In a round indoor robot, this level plate ties the posts together and carries the deck. Places are (x, y) in mm from its centre, x rearwards. From below come four channel posts (M5 at radius 209, 54° off the x axis, front and rear; each has a 5 × 2 tenon, 1.5 high, at radius 211.5 and 12 anticlockwise), square posts (M6 at (91.5, ±101.5) and (-87.5, ±101.5)) and a rear panel (M5 at (188, ±60)). Four deck tubes stand on it at (9, ±122) and (132, ±101), each with a 14 mm cable way and three M4 screws from above on a 28 mm circle, one pointing rearwards. A 42 mm pillar with a 20 mm spigot stands at (-92.5, 0). Each support presses with up to 250 N. A 76 mm scanner rises through at (-157, 0), and an M16 button sits at (165, -112). The deck's edge, 460 across, is the limit. 300 a year.

Everything here is holes in one flat disc, so it is laser-cut from S235 sheet with no bends, 454 mm across to stay inside the deck's edge.

The pillar sets the thickness. It stands almost midway between two square posts 203 mm apart, so 250 N gives 250 × 203 / 4 = 12.7 N m. On 100 mm of metal beside the holes, 2.5 mm sheet sees 122 N/mm².

The scanner gets an 85 mm opening, 4.5 mm clear all round. That leaves 11.7 mm of metal to the pillar's 20.5 mm hole. The tubes are screwed from above, and 2.5 mm is too thin for a good M4 thread, so twelve 5.4 mm seats take clinched nuts. The tenon slots have 0.8 mm of play: they set each post's angle while the 5.5 mm screw holes still allow some shift.

The model, in build123d:

```python
"""Middle plate."""

import math
from build123d import *

SHEET = 2
CLEAR = {3: 3.4, 4: 4.5, 5: 5.5, 6: 6.6}  # clearance holes
CLINCH_HOLE = {3: 4.2, 4: 5.4, 5: 6.4}  # seats of the self-clinching nuts
PLATE_D = 454
MIDDLE_T = 2.5
REAR_X = 200  # the rear panel's outer face
POST_R = 221
POST_ANGLE = 54
POST_W = 26
POST_SCREW = 12
POST_ANGLES = [POST_ANGLE, 180 - POST_ANGLE, 180 + POST_ANGLE, -POST_ANGLE]
TENON_W = 5
TENON_X = 9.5
TENON_PLAY = 0.8
BAR_XS = (91.5, -87.5)
BAR_Y = 101.5
TUBE_WAY = 14
TUBE_PCD = 28
TUBES = [(x, s * y) for x, y in ((9, 122), (132, 101)) for s in (-1, 1)]
PAYLOAD_X = 92.5
PILLAR = (-PAYLOAD_X, 0)
PILLAR_SPIGOT = 20
LIDAR_X = -157
LIDAR_HOLE = 85
REAR_SCREW = 12
REAR_SCREW_Y = 60
START_AT = (165, -112)
PANEL_PLAY = 0.5
BUTTON_D = 16
SIDES = (-1, 1)
CUT = Mode.SUBTRACT


def polar(radius, angle):
    return radius * math.cos(math.radians(angle)), radius * math.sin(math.radians(angle))


def circles(plane, *groups):
    """A sketch of holes; each group is a diameter and its places."""
    with BuildSketch(plane) as holes:
        for d, places in groups:
            with Locations(*places):
                Circle(d / 2)
    return holes.sketch


POST_HOLES = [polar(POST_R - POST_SCREW, a) for a in POST_ANGLES]
TENONS = [Rot(0, 0, a) * Pos(POST_R - TENON_X, POST_W / 2 - SHEET / 2) for a in POST_ANGLES]
BARS = [(x, s * BAR_Y) for x in BAR_XS for s in SIDES]
REAR_HOLES = [(REAR_X - REAR_SCREW, s * REAR_SCREW_Y) for s in SIDES]
TUBE_HOLES = [polar(TUBE_PCD / 2, a) for a in (0, 120, 240)]
TUBE_SCREWS = [(x + u, y + v) for x, y in TUBES for u, v in TUBE_HOLES]

with BuildPart() as plate:
    with BuildSketch():
        Circle(PLATE_D / 2)
        with Locations(*TENONS):
            Rectangle(TENON_W + TENON_PLAY, SHEET + TENON_PLAY, mode=CUT)
    extrude(amount=MIDDLE_T)
    openings = [(LIDAR_HOLE, [(LIDAR_X, 0)]), (TUBE_WAY, TUBES), (PILLAR_SPIGOT + PANEL_PLAY, [PILLAR]), (BUTTON_D + PANEL_PLAY, [START_AT])]
    extrude(circles(Plane.XY, *openings, (CLEAR[5], POST_HOLES + REAR_HOLES), (CLEAR[6], BARS), (CLINCH_HOLE[4], TUBE_SCREWS)), amount=MIDDLE_T, mode=CUT)

result = plate.part
```
